This shaft carries a mower's power from the engine belts to the rotor belts, 31 N m at 3,200 rpm. Measured from the face where the inner pulley seats, the outer pulley seats at 391 mm, and both pulleys extend outward from there. Each has a 25 mm bore 42 long, an 8 x 7 x 32 key and an M10 end bolt with a washer. Belts pull about 1.2 kN at 22 mm beyond each seat. Two bearings with 30 mm bores and set screws are centred at 81 and 367; their inner rings are 38.1 long, and reach 15.9 from these centres toward the inner pulley and 22.2 toward the outer one. They are bolted to welded walls that may be a millimetre out. Yearly need: 300.

The worst section is at the inner bearing: 1.2 kN x 103 mm = 124 N m on a 30 mm journal, which is 47 MPa, reversed at every turn. C45 bright bar carries that without hardening.

The shaft is turned to 474 mm overall. Its middle is 32 mm, between two 30 mm journals and two 25 mm seats. The steps from 30 to 25 place the pulleys.

The steps from 32 to 30 stop 1 mm short of the bearing rings, so walls that are slightly out don't jam the shaft; the set screws fix it. Each seat is 41.5 long, half a millimetre less than its pulley, so the end bolt clamps the pulley. Key seats 4 deep are milled, and both ends are tapped 25 deep.

The model, in CadQuery:

```python
"""Cross shaft."""

import cadquery as cq

SEAT_L = 44
SEAT_SHORT = 0.5
PULLEY_BORE = 25
KEY_W = 8
KEY_L = 32
KEY_DEEP = 4
SLIP = 0.03  # off a shaft that slides into its bore
FLOAT = 1  # between a shoulder and a flange bearing on a weldment; the set screws place the shaft
END_THREAD, END_DRILL = 25, 31
LEAD_IN = 1
END_IN, END_T = 498, 8
END_OUT = END_IN + END_T
UCF_MID = 18
UCF_BORE = 30
UCF_RING_L = 38.1
UCF_SHORT = 15.9
UCF_START = UCF_MID - UCF_SHORT
UCF_END = UCF_START + UCF_RING_L
INNER_UPRIGHT_Y = 220
PULLEY_RECESS = 2
INNER_PULLEY_Y, OUTER_PULLEY_Y = 157, 548  # the faces that seat on the shafts' shoulders


def shaft_keyway(d, middle):
    """What a key seat takes out of a shaft along z, on its +x side."""
    return (
        cq.Workplane("YZ")
        .workplane(offset=d / 2 - KEY_DEEP)
        .center(0, middle)
        .slot2D(KEY_L, KEY_W, 90)
        .extrude(2 * KEY_DEEP)
    )


def end_hole():
    """Half the section of the tapped hole for an end bolt, down from z = 0."""
    return [(5, 0), (5, -END_THREAD), (4.25, -END_THREAD), (4.25, -END_DRILL), (0, -END_DRILL - 2.55)]


def pulley_seat(shoulder):
    """Half the section of a shaft's end, from the journal's shoulder outward."""
    seat, end = (PULLEY_BORE - SLIP) / 2, shoulder + SEAT_L - SEAT_SHORT - PULLEY_RECESS
    return [((UCF_BORE - SLIP) / 2, shoulder), (seat, shoulder), (seat, end - LEAD_IN), (seat - LEAD_IN, end), *[(r, end + z) for r, z in end_hole()]]


KEY_MIDDLE = 21  # from a seat's shoulder
CROSS_D = 32
CROSS_L = OUTER_PULLEY_Y - INNER_PULLEY_Y  # between the pulleys' shoulders; the inner one is z = 0
CROSS_SHOULDERS = (INNER_UPRIGHT_Y + UCF_END + FLOAT - INNER_PULLEY_Y, END_OUT + UCF_START - FLOAT - INNER_PULLEY_Y)

journal = (UCF_BORE - SLIP) / 2
middle = [(journal, CROSS_SHOULDERS[0]), (CROSS_D / 2, CROSS_SHOULDERS[0]), (CROSS_D / 2, CROSS_SHOULDERS[1]), (journal, CROSS_SHOULDERS[1])]
shaft = (
    cq.Workplane("XZ")
    .polyline([(r, -z) for r, z in pulley_seat(0)[::-1]] + middle + pulley_seat(CROSS_L))
    .close()
    .revolve(360, (0, 0, 0), (0, 1, 0))
)
for at in (-KEY_MIDDLE, CROSS_L + KEY_MIDDLE):
    shaft = shaft.cut(shaft_keyway(PULLEY_BORE, at))

result = shaft
```
